- Carries a robot's track beam and its cable tray on a concrete floor that is uneven by up to 3 mm.
- Datum: centre of the beam's underside, x across the track, y along it.
- Beam: 220 wide, held by two clamps with M8 screws at x ±125, y 0. The clamps reach to x ±140.
- Tray: from x −337 to −200, two M5 at x −268.5, y ±25.
- Upright cleat beside the tray: against an end face at x −340, two M5 at y ±35, 5 mm below the top.
- On the first foot only, a cable clamp: two M4 at x −317.5 and −219.5, y 10.
- Floor: M12 anchors, to be reached with beam and tray in place.
- Worst load: 475 N·m tipping the beam sideways, when the arm's shoulder brake slips, taken by one foot.
- 2500 a year.

A flat plate does all of this, so I cut it by laser from 10 mm S235, 525 × 100. Ten millimetres give the M8 clamp screws more than one diameter of thread and leave room to tap M5 into the end face.

The anchor holes, 13.5 mm, lie at x −175 and 165. The first is in the gap between clamp and tray, so a drill and a spanner reach it. Over 340 mm the tipping moment pulls an anchor with 475 / 0.34 = 1.4 kN.

Two M8 jack screws beside each anchor level the beam before it is shimmed. Every foot has the cable clamp's threads, although only one uses them, so that all 2500 are the same piece. The cut edges are brushed to R 0.3 before powder coating.

The part in CadQuery (millimetres):

```python
"""Foot."""

import cadquery as cq

BEAM_WIDTH = 220
FOOT_LEFT, FOOT_RIGHT, FOOT_WIDTH, FOOT_THICK = -340, 185, 100, 10
FOOT_FIRST = -745
FOOT_ANCHORS = (-175, 165)
JACK_SPAN = 64
CLAMP_SCREW = 15
CLEAT_SPAN = 70
TRAY_X, TRAY_SCREW_SPAN = -268.5, 50
EDGE_BREAK = 0.3  # on the laser-cut edges of pieces that are too long for the tumbler
CABLE_CLAMP_SPAN, CABLE_CLAMP_BOX = 98, -735


def grid(xs, ys):
    return [(x, y) for x in xs for y in ys]


def pair(span, middle=0):
    return middle - span / 2, middle + span / 2


def tapped_blind(screw, pitch, depth):
    """A blind threaded hole with its drill point, from the origin along +X."""
    r = round(screw - pitch + 0.01, 1) / 2
    end = depth + 3 * pitch
    return (
        cq.Workplane("XY")
        .polyline([(0, 0), (0, screw / 2), (depth, screw / 2), (depth, r), (end, r), (end + 0.6 * r, 0)])
        .close()
        .revolve(360, (0, 0, 0), (1, 0, 0))
    )


FOOT_HOLES = [
    (8, grid(pair(BEAM_WIDTH + 2 * CLAMP_SCREW), [0])),  # clamps
    (5, grid([TRAY_X], pair(TRAY_SCREW_SPAN))),  # tray
    (4, grid(pair(CABLE_CLAMP_SPAN, TRAY_X), [CABLE_CLAMP_BOX - FOOT_FIRST])),  # cable clamp
    (8, grid(FOOT_ANCHORS, pair(JACK_SPAN))),  # level the beam before it is shimmed and anchored
    (13.5, grid(FOOT_ANCHORS, [0])),  # for M12 floor anchors
]

foot = (
    cq.Workplane("XY")
    .box(FOOT_RIGHT - FOOT_LEFT, FOOT_WIDTH, FOOT_THICK, centered=(False, True, False))
    .translate((FOOT_LEFT, 0, -FOOT_THICK))
    .edges("|Z")
    .fillet(3)
    .faces("|Z")
    .edges()
    .fillet(EDGE_BREAK)
)

for d, spots in FOOT_HOLES:
    foot = foot.faces(">Z").workplane(origin=(0, 0, 0)).pushPoints(spots).hole(d)

# cleat
for y in pair(CLEAT_SPAN):
    foot = foot.cut(tapped_blind(5, 0.8, 9).translate((FOOT_LEFT, y, -FOOT_THICK / 2)))

result = foot
```
